Six M4 screws on a 17 mm circle, heads 7 mm across and 4 mm high, fasten a thin steel gear cup to a robot joint's hub from inside the cup, with 5 kN each so that friction holds a 35 N m knock. Design what lies under their heads: the cup's solid boss is 23 mm across with an 11 mm bore, outside it a 0.4 mm diaphragm flexes with every turn of the motor, the hub's pilot, 10.99 mm across, stands 1.6 mm proud of the boss, and a nut turns 6.7 mm from the boss. A 2.5 mm dowel at 9.25 mm radius, midway between two screws, also stands 1.6 mm proud; the place is greased, and 300 are needed a year.

The heads reach from a radius of 5 to 12 mm, past both edges of the boss, so they need a ring that spreads their load. The face under a head may be only 6.5 mm across, and the hole's mouth must be 4.8 mm, so each presses with about 5000 / 15 = 330 MPa, which calls for a strong steel: 42CrMo4.

The six screw holes are 4.2 mm, while the fillet under an M4 head can reach 4.7 mm across, so on sharp edges the heads would ride. The holes are therefore countersunk to 4.8 mm on the heads' side.

Thickness is bounded from both sides. Pilot and dowel stand 1.6 mm proud and must stay below the heads, which overlap the dowel by 0.1 mm, and 6.7 - 4 = 2.7 mm would touch the nut. At 2 mm there is 0.4 mm over pilot and dowel and 0.7 mm to the nut.

The ring is 24 mm across, as far as the heads reach. A 0.5 mm chamfer on the cup's side ends its contact at 23 mm, the edge of the boss, so no corner digs into the diaphragm. It is turned, reamed to 11 H7 so that it slides over the pilot, parted, drilled in a jig, countersunk and ground flat under the heads.

CAD program (FreeCAD, mm):

```python
"""Cup clamp. The screws' heads press on z = 0; the face at z = 2 lies on the cup's boss, and its edge toward the diaphragm is broken"""

import math
import FreeCAD as App
import Part
from FreeCAD import Vector

METRIC = {2.5: (0.45, 2.05, 2.7, 4.5, 2.5, 2), 3: (0.5, 2.5, 3.4, 5.5, 3, 2.5), 4: (0.7, 3.3, 4.2, 7, 4, 3)}
LEAD_IN = 0.5
EDGE = 0.3
DOWEL_PLAY = 0.2
CUP_BORE = 11
CUP_PCD = 17
CUP_SCREWS = 6
CUP_THREAD = 4
CUP_MOUTH = 4.8  # countersink that clears the fillet under a screw's head
CUP_DOWEL_D = 2.5
CUP_DOWEL_PCD = 18.5
CUP_DOWEL_ANGLE = 30
CLAMP_D, CLAMP_T = 24, 2


def polar(radius, angles):
    return [(radius * math.cos(math.radians(a)), radius * math.sin(math.radians(a))) for a in angles]


def spaced(count, start=0):
    return [start + k * 360 / count for k in range(count)]


def chamfered(points):
    """Corners (diameter, z) of a turned contour as (radius, z); a third number chamfers that corner."""
    corners, out = [(p[0] / 2, p[1]) for p in points], []
    for k, (r, z) in enumerate(corners):
        if len(points[k]) == 2:
            out.append((r, z))
            continue
        for r1, z1 in (corners[k - 1], corners[(k + 1) % len(corners)]):
            share = points[k][2] / math.hypot(r1 - r, z1 - z)
            out.append((r + (r1 - r) * share, z + (z1 - z) * share))
    return [p for k, p in enumerate(out) if math.dist(p, out[k - 1]) > 1e-6]


def half_section(points):
    corners = [Vector(r, 0, z) for r, z in chamfered(points)]
    return Part.Face(Part.makePolygon(corners + corners[:1]))


CUP_BOLTS = polar(CUP_PCD / 2, spaced(CUP_SCREWS))
CUP_DOWEL = polar(CUP_DOWEL_PCD / 2, [CUP_DOWEL_ANGLE])

section = half_section([(CUP_BORE, 0), (CLAMP_D, 0), (CLAMP_D, CLAMP_T, LEAD_IN), (CUP_BORE, CLAMP_T, EDGE)])
clamp = section.revolve(Vector(0, 0, 0), Vector(0, 0, 1), 360)

for x, y in CUP_BOLTS:  # from the heads' side
    clamp = clamp.cut(Part.makeCylinder(METRIC[CUP_THREAD][2] / 2, CLAMP_T + 2, Vector(x, y, -1)))
    # 90 degree countersink: as deep as its radius
    clamp = clamp.cut(Part.makeCone(CUP_MOUTH / 2, 0, CUP_MOUTH / 2, Vector(x, y, 0)))
for x, y in CUP_DOWEL:
    clamp = clamp.cut(Part.makeCylinder((CUP_DOWEL_D + DOWEL_PLAY) / 2, CLAMP_T + 2, Vector(x, y, -1)))

result = clamp.removeSplitter()
Part.show(result)
```
